- **Job:** hold twelve cables where they leave the top of a robot's turning cable tube, so that they neither slide nor chafe.
- **Seat:** two metal half rings close round the piece to a bore of 88 mm. The seat is 15 mm deep, and three identical pieces, stacked in line, fill it.
- **Cables:** all centred 33 mm from the seat's axis. Angles run anticlockwise from one mark, seen from above:
  - 18 mm cables at 128°, 188° and 229°
  - 13 mm cables at 70°, 287° and 331°
  - 8 mm cables at 13°, 33°, 96°, 158°, 261° and 355°
- **Fitting:** the cables arrive with their plugs on, and the plugs are too big to thread through.
- **Motion:** below the seat the cables twist by up to 160° either way over about a metre; at the seat they must stay put.
- **Surroundings:** indoors, beside greased gears.
- **Number:** 180 a year.

Since no plug can pass through a hole, every cable has to enter from the side. Each hole therefore opens to the rim through a slot half as wide as its cable. The rubber spreads to let the cable in, then closes behind its widest part.

The holes have the cables' own diameters. The grip comes from outside: the disc is 90 mm across, so the half rings squeeze it by 2 mm and press the rubber onto the jackets. Cut to 88 mm, it would only touch them.

Three pieces in 15 mm make each one 5 mm thick. With one outline all the way through, it can be die cut from flat sheet, and 180 a year would hardly repay a mould. NBR stands up to the grease.

The narrowest web, between the 8 mm holes at 355° and 13°, is 2.3 mm. Beside the slots of the 18 mm holes about 4 mm of rim remains. The middle stays solid and backs the cables. The slots leave gaps, so this piece holds cables but doesn't seal.

CAD program (CadQuery, mm):

```python
"""Harness grommet. Each cable is pushed in from the rim, with its plug on. Below it the cables twist over about a metre."""

import cadquery as cq

TUBE_BORE = 88
HARNESS_R = 33
HARNESS = {  # each cable's diameter and its angle on a ring in the tube
    "power": {"J6": (13, 70), "J5": (13, -73), "J3": (18, 128), "J2": (18, 229), "J4": (13, -29), "J1": (18, 188)},
    "encoder": {"J6": (8, 33), "J5": (8, -5), "J3": (8, 96), "J4": (8, 13), "J2": (8, 261), "J1": (8, 158)},
}
GROMMET_T = 5
GROMMET_SQUEEZE = 2

grommet = cq.Workplane("XY").circle((TUBE_BORE + GROMMET_SQUEEZE) / 2).extrude(GROMMET_T)
for d, angle in (cable for cables in HARNESS.values() for cable in cables.values()):
    place = cq.Workplane("XY").transformed(rotate=(0, 0, angle)).center(HARNESS_R, 0)
    hole = place.circle(d / 2).extrude(GROMMET_T)
    slit = place.rect(20, d / 2, centered=(False, True)).extrude(GROMMET_T)
    grommet = grommet.cut(hole.union(slit))

result = grommet
```
